Pressing this frame down 13 mm opens the two doors of a chip test socket; springs lift it again. Positions are in mm from the socket's centre, heights from the frame's underside.

- Loader: presses at (±36, ±36), 150 N in all.
- Guides: four 2.5 posts at (±30.8, ±23.6), reaching height 9 with the frame up.
- Ten springs, 6.4 across, at (±19.5, ±29.8), (±9.5, ±28.3) and (0, ±28.3), pushing at height 8.5; 63 N in all at the bottom.
- Four stop screws at (±19.6, ±23.3): shank 2.5, head 3.5, stopping the frame at height 3.
- Door arms, 1.2 thick, at x = ±26.7 to ±27.9, turn 83° on 1.96 mm cross pins at y = ±26.7, height 5, each pushing outward with 56 N. Pin clips sit at x = ±33.3.
- Inside stands a core 50.8 x 46.4, recessed round the stop screws, and 61.4 wide within y = ±21.2.
- 125 °C; 500 a year.

Pockets, sleeves and slots all run vertically, so this is a moulding with a plain two-part tool. PPS-GF40 stays stiff at 125 °C. The post holes and the sideways pin holes are drilled afterwards in a jig, which saves side cores.

The outline is 80 mm square at the corners only, where ears reach under the loader's points. Between them it draws in to about 66 mm. The frame is 10 mm high, and the spring pockets stop 1.5 mm below the top.

Each post runs in a sleeve as long as the frame is high. With a 2.6 mm bore and 9 mm engaged, the tilt is 0.1 / 9, about 0.6°. The stop screws pass through eyes 3 mm thick, which set the upper position.

The opening, 62 x 47 mm at the top, leaves at least 0.2 mm a side round the core after draft. Slots 1.8 mm wide take the door arms, and the pins bear on both sides of them. Through-slots let the clips go in from above and be pushed out from below.

CAD program (CadQuery, mm):

```python
"""Push frame."""

import cadquery as cq

DRAFT, SHUT_OFF = 0.5, 3
SIDES = (1, -1)


def four(x, y):
    return [(x, y), (-x, y), (-x, -y), (x, -y)]


def row(count, pitch):
    return [round((i - (count - 1) / 2) * pitch, 3) for i in range(count)]


BODY = (66.6, 66)
FRAME_TOP, FRAME_H, FRAME_SKIN = 27, 10, 1.5
FRAME_Z = FRAME_TOP - FRAME_H
EAR, EAR_X, EAR_Y, OPENING_X, OPENING_Y, BAY_X, BAY_Y = 40, 31.5, 23, 31, 23.5, 23, 24.5
BAR_Y = 16
BAR_STEP = 1
POSTS = four(30.8, 23.6)
POST_BORE = 2.6
SLEEVE_R = 2.1
SLOT_W, SLOT_END, CLIP_X, GATE_MARKS = 1.8, 30.7, 33.3, four(23.1, 30.3)
SPRINGS = four(19.5, 29.8) + [(x, s * 28.3) for x in row(3, 9.5) for s in SIDES]
SPRING_ROOM = 6.8
STOPS = four(19.6, 23.3)
EYES = four(STOPS[0][0], 24.9)
EYE_R = 3.6
EYE_T = 3
EYE_HOLE = 2.75
FRAME_PIVOT = (26.7, 22)
PLATE_X = 25.5
SHEET_T = 1
SIDE_PLAY = 0.1
YOKE_T = 1.2
INNER_LINK_X = PLATE_X + SIDE_PLAY
YOKE_X = INNER_LINK_X + SHEET_T + SIDE_PLAY
PIN_HOLE = 2
FRAME_PIN_X = 23.8
DRILL_POINT = 0.3 * PIN_HOLE


def level(z):
    return cq.Workplane("XY", origin=(0, 0, z))


def socket_outline():
    x, y = BODY[0] / 2, BODY[1] / 2
    corner = [(x, EAR_Y - EAR + x), (EAR, EAR_Y), (EAR, EAR), (EAR_X, EAR), (EAR_X - EAR + y, y)]
    half = corner + [(-px, py) for px, py in reversed(corner)]
    return half + [(px, -py) for px, py in reversed(half)]


def frame_hollows():
    depth = FRAME_H - FRAME_SKIN
    ears = (
        level(0)
        .polyline([(33.4, 19), (38.2, 23.8), (38.2, 38.2), (32.2, 38.2), (29.8, 35.8), (29.8, 31), (35.6, 31),
                   (35.6, 22.8), (33.4, 22.8)])
        .close()
        .extrude(depth, taper=DRAFT)
        .mirror("YZ", union=True)
        .mirror("XZ", union=True)
    )
    springs = level(0).pushPoints(SPRINGS).circle(SPRING_ROOM / 2).extrude(depth, taper=DRAFT)
    small = level(0).pushPoints(four(14.7, 26.3)).circle(1.1).extrude(depth, taper=DRAFT)
    # the outer spring pockets open to the outside
    mouths = level(0).pushPoints(four(SPRINGS[0][0], BODY[1] / 2)).rect(4.6, 3).extrude(depth, taper=SHUT_OFF)
    return ears.union(springs).union(small).union(mouths)


pin_y, pin_z = FRAME_PIVOT
top = level(FRAME_H)

frame = level(0).polyline(socket_outline()).close().extrude(FRAME_H, taper=DRAFT)

# opening, with slots for the door arms
frame = (
    frame
    .cut(top.rect(2 * OPENING_X, 2 * OPENING_Y).extrude(-FRAME_H, taper=DRAFT))
    .cut(top.rarray(OPENING_X + BAY_X, 1, 2, 1).rect(OPENING_X - BAY_X, 2 * BAY_Y).extrude(-FRAME_H, taper=DRAFT))
    .cut(top.rarray(2 * YOKE_X + YOKE_T, 1, 2, 1).rect(SLOT_W, 2 * SLOT_END).extrude(-FRAME_H, taper=DRAFT))
)
# notches over the outer springs
frame = frame.cut(top.pushPoints(four(SPRINGS[0][0], BODY[1] / 2)).rect(3, 1.8).extrude(-FRAME_H, taper=DRAFT))
# index notch
frame = frame.cut(top.pushPoints([(-13.8, 0.5 - OPENING_Y)]).circle(1.2).extrude(-FRAME_H, taper=DRAFT))
frame = frame.cut(top.pushPoints(STOPS).circle(2.1).extrude(EYE_T - FRAME_H, taper=DRAFT))
# eyes under the stop screws' heads
frame = frame.union(level(0).pushPoints(EYES).circle(EYE_R).extrude(EYE_T, taper=DRAFT))
# sleeves on the guide posts
frame = frame.union(level(0).pushPoints(POSTS).circle(SLEEVE_R).extrude(FRAME_H, taper=DRAFT))
frame = frame.copyWorkplane(top).pushPoints(STOPS).hole(EYE_HOLE)
frame = frame.cut(frame_hollows())

# the pins' clips go in from above, and are pushed off from below
frame = frame.cut(top.pushPoints(four(CLIP_X, pin_y)).rect(1.3, 4.8).extrude(-FRAME_H, taper=DRAFT))
frame = frame.cut(top.pushPoints(GATE_MARKS).rect(3.6, 3.6).extrude(-0.6, taper=5))
frame = frame.union(level(FRAME_H - 0.6).pushPoints(GATE_MARKS).circle(0.9).extrude(0.4, taper=5))

# sunk panels and a dimple
frame = (
    frame
    .cut(top.pushPoints([(0, 29.3)]).rect(12.5, 3.2).extrude(-0.3, taper=5))
    .cut(top.pushPoints([(0, -26.2)]).rect(3.4, 1.4).extrude(-0.3, taper=5))
    .cut(top.pushPoints([(0, -31.4)]).circle(0.7).extrude(-0.3, taper=5))
)
# the side bars are lower than the ears
frame = frame.cut(top.rect(2 * EAR, 2 * BAR_Y).extrude(-BAR_STEP, taper=5))
# arrow at ball A1
frame = frame.cut(level(FRAME_H - BAR_STEP).pushPoints([(-32.4, -14.5)]).polygon(3, 2).extrude(-0.3, taper=5))

frame = frame.copyWorkplane(top).pushPoints(POSTS).hole(POST_BORE)

# the pins are pushed in to the holes' ends
pin_holes = (
    level(pin_z - FRAME_Z)
    .polyline([(FRAME_PIN_X - DRILL_POINT, pin_y), (FRAME_PIN_X + EAR, pin_y),
               (FRAME_PIN_X + EAR, pin_y + PIN_HOLE / 2), (FRAME_PIN_X, pin_y + PIN_HOLE / 2)])
    .close()
    .revolve(360, (0, pin_y, 0), (1, pin_y, 0))
    .mirror("YZ", union=True)
    .mirror("XZ", union=True)
)
frame = frame.cut(pin_holes)

result = frame
```
